Spray tip for the flank of a window cleaning robot, wetting the strip of glass beside it. Z is the spray direction, with Z 0 at the bottom of the tip's seat; the glass lies toward -Y. Sizes in mm.

- Seat: round, 3.66 across, from Z 0 to its mouth at Z 3.5. It is ABS, and the tip is glued into it, which holds and seals it. Water arrives through a bore of 1.6.
- The seat's mouth has a notch toward +Y: 1.2 wide, 1.6 deep, reaching 2.6 from the axis.
- It may stand out of the seat by 5 at most.
- The glass is 7.4 from the axis. The spray should land about 40 out, as a flat fan.
- Supply: pulses of 0.03 ml, once a second, at about 1 bar.
- 200,000 a year.

To land 40 mm out from a height of 7.4 mm, the jet must lean about 10 degrees toward the glass: 7.4 / tan 10° = 42 mm. The tip must therefore not turn in its seat, and a key 1 mm wide fits the notch and sets the angle.

The fan comes from a simple shape. The bore narrows from 1.4 to 1 mm and ends in a dome. A 50 degree vee, tilted by the same 10 degrees, cuts across the dome and opens a slit of about 1 x 0.4 mm. In the mould the vee shuts off on the domed core pin, so the slit needs no drilling, which matters at 200,000 a year.

The body is PC-ABS, 3.6 mm across and 8 mm long, with walls of about 1 mm round the bore. It stands 4.5 mm out of the seat, and its nose is rounded to 1.6 mm.

The part in build123d (millimetres):

```python
"""Nozzle. A flat-fan tip along z; the fan leans toward -y, which is toward the glass."""

import math
from build123d import *

DRAFT = 0.6
NOZZLE_D = 3.6
NOZZLE_L, NOZZLE_BORE, DOME_D, DOME_Z = 8, 1.4, 1, 6.6
NOTCH_ANGLE = 50
SPRAY_ANGLE = 10
NOZZLE_KEY, KEY_REACH, KEY_Z = (1, 1.5), 2.3, 2  # turns the fan toward the glass


def post(d, z0, z1, draft=DRAFT):
    """A round boss or core, d across at z0, that narrows toward z1."""
    h = abs(z1 - z0)
    return Solid.make_cone(d / 2, d / 2 - h * math.tan(math.radians(draft)), h, Plane((0, 0, z0), z_dir=(0, 0, z1 - z0)))


def nozzle_bore():
    with BuildPart() as bore:
        with BuildSketch(Plane.XZ):
            with BuildLine():
                wall = Polyline((0, DOME_Z + DOME_D / 2), (0, 0), (NOZZLE_BORE / 2, 0), (DOME_D / 2, DOME_Z))
                RadiusArc(wall @ 1, wall @ 0, -DOME_D / 2)
            make_face()
        revolve(axis=Axis.Z)
    return bore.part


with BuildPart() as nozzle:
    add([post(NOZZLE_D, KEY_Z, NOZZLE_L), post(NOZZLE_D, KEY_Z, 0, 2)])
    fillet(nozzle.edges().sort_by(Axis.Z)[-1], 1.6)
    with Locations((0, KEY_REACH / 2, KEY_Z + NOZZLE_KEY[1] / 2)):
        Box(NOZZLE_KEY[0], KEY_REACH, NOZZLE_KEY[1])
    add(nozzle_bore(), mode=Mode.SUBTRACT)
    with BuildSketch(Plane.YZ):
        root = Vector(0, DOME_Z + 0.05)
        Polygon(root, *[root + Vector(0, NOZZLE_D).rotate(Axis.Z, SPRAY_ANGLE + side * NOTCH_ANGLE / 2) for side in (-1, 1)], align=None)
    extrude(amount=NOZZLE_D, both=True, mode=Mode.SUBTRACT)

result = nozzle.part
```
